A range sensor on the left of a delivery robot, as seen from the front, watches the space beside it, and a lamp above it makes the robot easier to see. Design their housing.

Datum: the sensor's axis, which points straight out of the cabinet, where it meets the shell.
- Sensor: a 38 × 38 × 9 mm head on a body 35 mm across and 23 long. It scans an upright plane, forward, down and backward.
- Window: a dark strip 21.8 mm wide and 2 thick, bent to a U of 50 mm outer radius, flush outside.
- Lamp: an opal lens 84 × 22 × 2 mm over LEDs 75 × 8 mm, visible from the side and above.
- The shell leans out slightly. An opening in it behind the sensor passes the leads.
- Lower down the robot is wider: its waist stands about 45 mm further out than the shell here, its bumper 68.
- Limits: 60 mm out from the shell; the roof's rim runs 113 mm up at the front and 130 at the rear.
- Wiped daily, bumped by people; painted like the shell.

200 a year of this hand.

Window, lamp seat, sensor room and a back that follows the shell don't draw from one mould direction, and 200 a year wouldn't repay slides. Sintered nylon takes the whole shape in one piece and paints well.

The lower end is a half round of 50 radius about the sensor's axis, so the window strip lies flush in a slot that runs round it and 22 up each side. The pod stands out about 40. Its walls are 2.5, thinning to 1.9 at the rounded outer edges and 2 under the LEDs, and the hollow is open toward the shell for sensor and leads.

The scan's plane lies only about 20 off the shell. Straight down, it meets the robot's own waist about 330 below the axis, and beside the robot it sees only what reaches in over the waist: the floor there, and anyone who stands clear of the bumper, stay unseen. Even a pod at the limit of 60 couldn't look past the bumper, 68 out; other sensors have to cover the space beside it.

The top is cut by a shoulder that falls outward at nearly 48°, so the lamp shows from above and from the side. The lens has a seat 2 deep with 0.2 of play all round. Below it a pocket, 5.5 deep from the surface, holds the LEDs, and a 6 mm hole leads their wires inside.

Outer edges are rounded by 4. At the shell the foot spreads in a flare, which widens the bonding face and leaves no sharp corner for dirt.

The part in CadQuery (millimetres):

```python
"""Left pod, drawn on the right and mirrored at the end.

The origin is on the floor under the robot's middle: x to the right as seen from the front, y to the rear, z up.
The brief's datum lies at about (-197.6, 46, 835).
"""

import math
import cadquery as cq


def polar(r, angle):
    return r * math.cos(math.radians(angle)), r * math.sin(math.radians(angle))


CABINET = ((340, 243, 243, 243, 2), (385, 243, 243, 243, 2), (430, 234, 230, 235, 2.17), (500, 218, 207, 220, 2.85),
           (580, 203, 190, 207, 4.2), (670, 196, 182, 202, 5.6), (800, 197, 177, 215, 6), (1000, 203, 172, 252, 7))
WALL = 2.5
GLAZING = 2
BOND = 0.15
POD_Y, POD_Z, POD_R, POD_X = 46, 835, 50, 238  # centre and radius of the round end, outer face
POD_RIDGE, POD_RISE, POD_FALL = 884, 0.28, 1.1  # the shoulder: its lower edge, and its slopes along y and x
POD_FLARE = ((195, 17), (200, 9), (203, 3), (206, 0))  # x, spread of the root
POD_WINDOW, POD_WINDOW_UP, POD_WINDOW_R = (207, 229), 22, 4
POD_LENS, POD_LENS_AT = (84, 22), 33


def window(x0, x1, y0, y1, r=3):
    return cq.Sketch().push([((x0 + x1) / 2, (y0 + y1) / 2)]).rect(x1 - x0, y1 - y0).reset().vertices().fillet(r)


def row_at(rows, z):
    """A row at any height, on curves that pass through the given rows and never overshoot."""
    rates = [[(v - u) / (b[0] - a[0]) for u, v in zip(a, b)] for a, b in zip(rows, rows[1:])]
    slopes = [rates[0], *([2 * p * q / (p + q) if p * q > 0 else 0 for p, q in zip(a, b)] for a, b in zip(rates, rates[1:])), rates[-1]]
    k = min(max(sum(r[0] <= z for r in rows) - 1, 0), len(rows) - 2)
    h = rows[k + 1][0] - rows[k][0]
    t = (z - rows[k][0]) / h
    return [(1 + 2 * t) * (1 - t) ** 2 * a + t * (1 - t) ** 2 * h * p + t * t * (3 - 2 * t) * b + t * t * (t - 1) * h * q
            for a, b, p, q in zip(rows[k], rows[k + 1], slopes[k], slopes[k + 1])][1:]


def plan_point(row, turn):
    half, front, back, n = row
    c, s = polar(1, turn)
    k = (abs(c) ** n + abs(s) ** n) ** (-1 / n)
    return half * k * c, (back if s > 0 else front) * k * s


def skin_point(rows, z, turn, out=0):
    def at(z, turn):
        return cq.Vector(*plan_point(row_at(rows, z), turn), z)
    normal = (at(z, turn + 0.1) - at(z, turn - 0.1)).cross(at(z + 1, turn) - at(z - 1, turn)).normalized()
    return at(z, turn) + cq.Vector(normal.x, normal.y, 0) * (out / (1 - normal.z ** 2))


def ring(point, count=60):
    """A closed curve through point(turn), starting at the back."""
    points = [point(90 + 360 * k / count) for k in range(count)]
    return cq.Wire.assembleEdges([cq.Edge.makeSpline(points, periodic=True, parameters=list(range(count + 1)))])


def skin(rows, out=0):
    """The cabinet as one solid, grown by out."""
    heights = [rows[0][0] + (rows[-1][0] - rows[0][0]) * k / (2 * len(rows)) for k in range(2 * len(rows) + 1)]
    return cq.Solid.makeLoft([ring(lambda turn: skin_point(rows, z, turn, out)) for z in heights])


SHOULDER = cq.Plane(origin=(POD_X, POD_Y, POD_RIDGE), xDir=(0, 1, POD_RISE), normal=(POD_FALL, -POD_RISE, 1))
POD_LIGHT = cq.Plane(origin=SHOULDER.toWorldCoords((6, POD_LENS_AT, 0)), xDir=SHOULDER.xDir, normal=SHOULDER.zDir)


def above_shoulder(drop=0):
    """Everything above the shoulder, or above a plane that lies lower by drop."""
    return cq.Workplane(SHOULDER).workplane(offset=-drop).rect(400, 400).extrude(200)


def pod_outline(x, grow):
    r = POD_R + grow
    return (
        cq.Workplane("YZ", origin=(x, 0, 0))
        .moveTo(POD_Y - r, POD_Z)
        .threePointArc((POD_Y, POD_Z - r), (POD_Y + r, POD_Z))
        .lineTo(POD_Y + r, 990)
        .lineTo(POD_Y - r, 990)
        .close()
    )


room = pod_outline(190, -WALL).extrude(POD_X - WALL - 190).cut(above_shoulder(7.5))

sections = [pod_outline(x, grow) for x, grow in POD_FLARE[:-1]] + [pod_outline(POD_FLARE[-1][0], -0.5)]
root = cq.Workplane(obj=cq.Solid.makeLoft([s.val() for s in sections])).cut(above_shoulder(1))

part = (
    pod_outline(192, 0)
    .extrude(POD_X - 192)
    .cut(above_shoulder())
    .edges("not <X")
    .fillet(4)
    .union(root)
    .cut(room)
)
part = part.cut(
    cq.Workplane("XZ", origin=(0, POD_Y, 0))
    .placeSketch(window(*POD_WINDOW, POD_Z - 60, POD_Z + POD_WINDOW_UP, POD_WINDOW_R))
    .extrude(60, both=True)
)

# seat of the lens
lens_x, lens_y = POD_LENS[0] / 2 + 0.2, POD_LENS[1] / 2 + 0.2
part = part.cut(cq.Workplane(POD_LIGHT).placeSketch(window(-lens_x, lens_x, -lens_y, lens_y, 2.2)).extrude(-GLAZING))
# lamp pocket
part = part.cut(cq.Workplane(POD_LIGHT).rect(POD_LENS[0] - 6, 12).extrude(-5.5))
part = part.cut(cq.Workplane(POD_LIGHT).circle(6 / 2).extrude(-14))

part = part.cut(cq.Workplane(obj=skin(CABINET, BOND)))

result = part.mirror("YZ")
```
